- Turns a tanker coupler's valve by 192 degrees, and is what the operator carries the coupler by (10.5 kg). Distances "out" are along the shaft from the coupler's axis.
- Shaft end: 15.94 mm, from 84 to 120.5 out, with an 8.1 mm cross hole at 111.5, upright while the valve is shut, for an 8 × 40 shoulder screw and M6 nut.
- Interlock: a locking collar's lip, 101 mm in outer radius, crosses over the shaft. Its rear face is 25 mm above the shaft's axis when unlocked, 36 mm when locked. Unlocked, the handle must not turn; turned, it must keep the lip from coming back more than 4.5 mm.
- A release bail, 147 mm out and 73 mm above the shaft when squeezed, is pulled toward the carrying grip.
- Stay more than 84 mm out, and within 215 mm of the shaft.
- Hand force: 200 N.
- Outdoors. Make 1,500 a year.

Arm, knob, carrying loop and interlock cam come as one gravity die casting in A356, painted. That saves joints that could work loose, and the volume carries the die.

The knob's centre is 170 mm from the shaft and its edge 194 mm, inside the room allowed. At 200 N the torque is 34 Nm. The shoulder screw passes it to the 16 mm shaft end as a pair of 2.1 kN forces.

The cam is 32.5 mm in radius with one flat at 23.5 mm. Unlocked, the lip lies 1.5 mm over the flat, and the flat's corner strikes it after about 4 degrees. Turned, the round part stands 3.5 mm under the locked lip and stops it.

The loop is 15.5 mm thick with four finger hollows, and lies below the bail so that one hand spans both. A gusset ties it to the arm.

The knob is cored from behind to save weight, and fluted for grip. The arm is drafted both ways from the parting.

The model, in FreeCAD:

```python
"""Handle. The shaft lies along y, and out is -y from the coupler's axis. The arm is drawn level, along -x;
with the valve shut it stands ARM_RISE degrees higher, which brings the interlock flat level and the screw upright."""

import math
import FreeCAD as App
import Part
from FreeCAD import Vector

DRAFT = 2
SLOPE = math.tan(math.radians(DRAFT))
END_D = 16
NOSE_Y = -84.5
HUB_Y = -120.5
ARM_RISE, REACH, KNOB_Y, KNOB_R = 10.5, 170, -168.5, 24
FLUTES, FLUTE_R, FLUTE_DEEP = 8, 6, 1.2
CAM_R, CAM_FLAT, HUB_R, SCREW_Y, SCREW_D, SCREW_L, HEAD_D, HEAD_K = 32.5, 23.5, 25.5, -111.5, 8, 40, 13, 5.5
HUB_FOOT = CAM_FLAT - HEAD_K - SCREW_L - 1.2
NUT_SEAT = 14
CAM = [(14.5, NOSE_Y), (14.5, -87), (25, -88.3), (25, -90.7), (CAM_R, -91.7, 1.5), (CAM_R, -103.3, 1.5), (HUB_R + 0.3, -104.2, 2), (HUB_R - 1, -110)]
ARM_PLAN = [(30, HUB_Y), (-42, HUB_Y, 150), (-114, -130.5, 200), (-146, -133.5, 25), (-162, -140.5, 10), (-190, -140.5), (-190, -124),
            (-132, -117.5, 200), (-78, -113.5, 70), (-36, -99, 20), (30, -99)]
ARM_SIDE = [(0, 16.5), (-60, 11, 200), (-REACH - 11.5, 11, 8), (-REACH - 11.5, -11.5, 10), (-80, -11.5, 200), (0, -20)]
ARM_RIB = [(-22, -91.5, 12, 13), (-80, -104.5, 11, 10), (-136, -118.5, 4, 8)]  # behind the arm: x, its back, its depth, half height at its root
GUSSET = [(-118, -129.5), (-118, -124), (-63, -119), (-63, -146)]
LOOP_D, GRIP_Y, GRIP = 15.5, -163.5, ((-52, 20), (22, 31))
LOOP_LEGS = [((-61, -116), (-61.5, -130), 20), ((23.5, -103), (31.5, -125), 26)]  # root, knee, and the fullness of the bend up to the grip
KNOB_ROOT = [(2, -139.5, 12.8, 10.4), (5.5, -133, 16.7, 10.7)]  # the neck flares into the arm: x, y and half axes
KNOB_CORE = [(6.3, -120), (5, -176, 4)]  # cored from behind
FINGERS, FINGER_PITCH, FINGER_R = 4, 20, 22


def outline(points):
    """A polygon; a third number rounds that corner."""
    corners = [Vector(p[0], p[1], 0) for p in points]
    turns = []
    for i, p in enumerate(points):
        here = corners[i]
        if len(p) == 2:
            turns.append([here])
            continue
        back = (corners[i - 1] - here).normalize()
        on = (corners[(i + 1) % len(corners)] - here).normalize()
        half = back.getAngle(on) / 2
        length = p[2] / math.tan(half)
        middle = here + (back + on).normalize() * (p[2] / math.sin(half) - p[2])
        turns.append([here + back * length, middle, here + on * length])

    edges = []
    for turn, after in zip(turns, turns[1:] + turns[:1]):
        if len(turn) == 3:
            edges.append(Part.Arc(*turn).toShape())
        edges.append(Part.LineSegment(turn[-1], after[0]).toShape())
    return Part.Face(Part.Wire(edges))


def section(rows):
    """A section closed to the axis."""
    return outline([(0, rows[0][1]), *rows, (0, rows[-1][1])])


def turned(face, x=0):
    """A section turned about the line along y at x."""
    return face.revolve(Vector(0, 0, 0), Vector(0, 1, 0), 360).translated(Vector(x, 0, 0))


def tilted(shape):
    """A shape drawn upright, tilted square to the screw."""
    return shape.rotated(Vector(0, 0, 0), Vector(0, 1, 0), -ARM_RISE)


def loop_path():
    ends = [Vector(x, GRIP_Y, z) for x, z in GRIP]
    bends = []
    for (root, knee, full), end, other in zip(LOOP_LEGS, ends, ends[::-1]):
        start = Vector(*knee)
        leg = (start - Vector(*root)).normalize()
        bends.append([start, start + leg * full, end + (end - other).normalize() * full, end])
    rise, fall = Part.BezierCurve(), Part.BezierCurve()
    rise.setPoles(bends[0])
    fall.setPoles(bends[1][::-1])
    return Part.Wire([rise.toShape(), Part.LineSegment(*ends).toShape(), fall.toShape()])


def handle_arm():
    low = HUB_FOOT - 1.1
    top_half = math.sqrt(HUB_R**2 - CAM_FLAT**2)
    low_half = math.sqrt(HUB_R**2 - low**2)
    top_left, top_right = Vector(-top_half, 0, CAM_FLAT), Vector(top_half, 0, CAM_FLAT)
    low_left, low_right = Vector(-low_half, 0, low), Vector(low_half, 0, low)
    hub = Part.Wire([
        Part.LineSegment(top_left, top_right).toShape(),
        Part.Arc(top_right, Vector(HUB_R, 0, 0), low_right).toShape(),
        Part.LineSegment(low_right, low_left).toShape(),
        Part.Arc(low_left, Vector(-HUB_R, 0, 0), top_left).toShape(),
    ])
    out = Vector(0, KNOB_Y, 0)
    arm = tilted(Part.Face(hub).extrude(out))
    side = outline(ARM_SIDE).rotated(Vector(0, 0, 0), Vector(1, 0, 0), 90)
    arm = arm.fuse(side.extrude(out)).removeSplitter()
    arm = arm.makeFillet(5, [
        e for e in arm.Edges
        if e.BoundBox.YLength > 1 and -HUB_R - 1 < e.CenterOfMass.x < HUB_R - 1
    ])

    plan = outline(ARM_PLAN)
    for lean in (SLOPE, -SLOPE):  # drafted both ways from the parting
        way = Vector(0, lean, 1) * (2 * HUB_R)
        arm = arm.common(plan.translated(way * -1).extrude(way * 2))

    front = []
    for f in arm.Faces:
        u0, u1, v0, v1 = f.ParameterRange
        if f.normalAt((u0 + u1) / 2, (v0 + v1) / 2).y < -0.5:
            front.append(f)
    rim = [e for e in arm.Edges if sum(any(e.isSame(side) for side in f.Edges) for f in front) == 1]
    return arm.makeFillet(1.2, rim)


def handle_knob():
    bow = Vector(0.3, KNOB_Y + 0.5, 0)
    flute = Part.makeTorus(
        KNOB_R - FLUTE_DEEP + FLUTE_R - bow.x, FLUTE_R, bow, Vector(0, 0, 1), 0, 360, 138
    ).rotated(bow, Vector(0, 0, 1), 55 - 138)

    c, s = math.cos(math.radians(50)), math.sin(math.radians(50))
    tip = Vector(3, KNOB_Y - KNOB_R + 3, 0)
    ball = Vector(3 + (KNOB_R - 3) * c, KNOB_Y + (KNOB_R - 3) * s, 0)
    cone = Vector(ball.x - 5 * s, ball.y + 5 * c, 0)
    neck = Vector(cone.x - 7 * (1 - c), cone.y + 7 * s, 0)
    half = math.radians(25)
    waist = Vector(cone.x + 7 * (c - math.cos(half)), cone.y + 7 * (s - math.sin(half)), 0)
    foot, head = Vector(0, tip.y, 0), Vector(0, neck.y, 0)
    knob = turned(Part.Face(Part.Wire([
        Part.LineSegment(foot, tip).toShape(),
        Part.Arc(tip, Vector(KNOB_R, KNOB_Y, 0), ball).toShape(),
        Part.LineSegment(ball, cone).toShape(),
        Part.Arc(cone, waist, neck).toShape(),
        Part.LineSegment(neck, head).toShape(),
        Part.LineSegment(head, foot).toShape(),
    ])))
    for k in range(FLUTES):
        knob = knob.cut(flute.rotated(Vector(0, 0, 0), Vector(0, 1, 0), (k + 0.5) * 360 / FLUTES))

    rings = []
    for x, y, long, half in ((0, neck.y, neck.x, neck.x), *KNOB_ROOT):
        ring = Part.Wire(Part.Ellipse(Vector(0, 0, 0), long, half).toShape())
        ring.Placement = App.Placement(Vector(x, y, 0), App.Rotation(Vector(1, 0, 0), 90))
        rings.append(ring)
    return knob.fuse(Part.makeLoft(rings, True, False, False, 8)).translated(Vector(-REACH, 0, 0))


def handle_casting():
    path = loop_path()
    handle = turned(section(CAM))
    above = Part.makeBox(4 * CAM_R, -4 * HUB_Y, CAM_R, Vector(-2 * CAM_R, 2 * HUB_Y, CAM_FLAT))
    handle = handle.cut(tilted(above))  # the interlock flat
    handle = handle.fuse(handle_arm()).fuse(handle_knob())

    ribs = []
    for x, y, deep, half in ARM_RIB:
        ribs.append(Part.makePolygon([
            Vector(x, y, 0),
            Vector(x, y - 0.3, 3),
            Vector(x, y - deep, half),
            Vector(x, y - deep, -half),
            Vector(x, y - 0.3, -3),
            Vector(x, y, 0),
        ]))
    handle = handle.fuse(Part.makeLoft(ribs, True, True))

    root, knee, _ = LOOP_LEGS[0]
    ahead = Vector(*knee) - Vector(*root)
    ring = Part.Wire(Part.Circle(Vector(*knee), ahead, LOOP_D / 2).toShape())
    handle = handle.fuse(path.makePipeShell([ring], True, False))

    up = Vector(0, 0, 1)
    wide, high = (LOOP_D + 1) / 2, (LOOP_D + 2) / 2
    for root, knee, _ in LOOP_LEGS:  # the legs grow square toward the arm
        leg = Vector(*knee) - Vector(*root)
        turn = App.Rotation(up, leg.cross(up), leg)
        ring = Part.Wire(Part.Circle(Vector(0, 0, 0), up, LOOP_D / 2).toShape())
        ring.Placement = App.Placement(Vector(*knee), turn)
        foot = outline([(-wide, -high, 4.5), (wide, -high, 4.5), (wide, high, 4.5), (-wide, high, 4.5)]).OuterWire
        foot.Placement = App.Placement(Vector(*root), turn)
        handle = handle.fuse(Part.makeLoft([ring, foot], True, False, False, 8))

    # gusset between loop and arm, its free edge hollowed by 3 and drafted
    start, end = Vector(*GUSSET[3]), Vector(*GUSSET[0])
    chord = end - start
    hollow_r = ((chord.Length / 2) ** 2 + 3**2) / (2 * 3)
    inward = Vector(chord.y, -chord.x, 0).normalize()
    hollow = Part.makeCone(
        hollow_r,
        hollow_r + 3.5 * math.tan(math.radians(10)),
        3.5,
        (start + end) * 0.5 - inward * (hollow_r - 3),
        Vector(0, 0, -1),
    )
    gusset = outline(GUSSET).extrude(Vector(0, 0, -3.5)).cut(hollow)
    handle = handle.fuse(gusset)

    grip = max(path.Edges, key=lambda e: e.Length)
    along = grip.tangentAt(grip.FirstParameter)
    for k in range(FINGERS):
        finger = (
            grip.CenterOfMass
            + along * (FINGER_PITCH * (k - (FINGERS - 1) / 2))
            + Vector(-0.06, -0.55, 0.83) * (LOOP_D / 2 + FINGER_R - 1.4)
        )
        handle = handle.cut(Part.makeSphere(FINGER_R, finger))
    return handle.cut(turned(section(KNOB_CORE), -REACH))


handle = handle_casting()
handle = handle.cut(Part.makeCylinder(END_D / 2, -HUB_Y + 2).rotated(Vector(0, 0, 0), Vector(1, 0, 0), 90))
down = Vector(0, 0, -1)
screw_top = Vector(0, SCREW_Y, CAM_FLAT)
handle = handle.cut(tilted(Part.makeCylinder(SCREW_D / 2, 2 * CAM_R, screw_top, down)))
handle = handle.cut(tilted(Part.makeCylinder((HEAD_D + 0.5) / 2, HEAD_K, screw_top, down)))
# the nut's seat
handle = handle.cut(tilted(Part.makeCylinder(NUT_SEAT / 2, 5, Vector(0, SCREW_Y, HUB_FOOT), down)))

result = handle.removeSplitter()
Part.show(result)
```
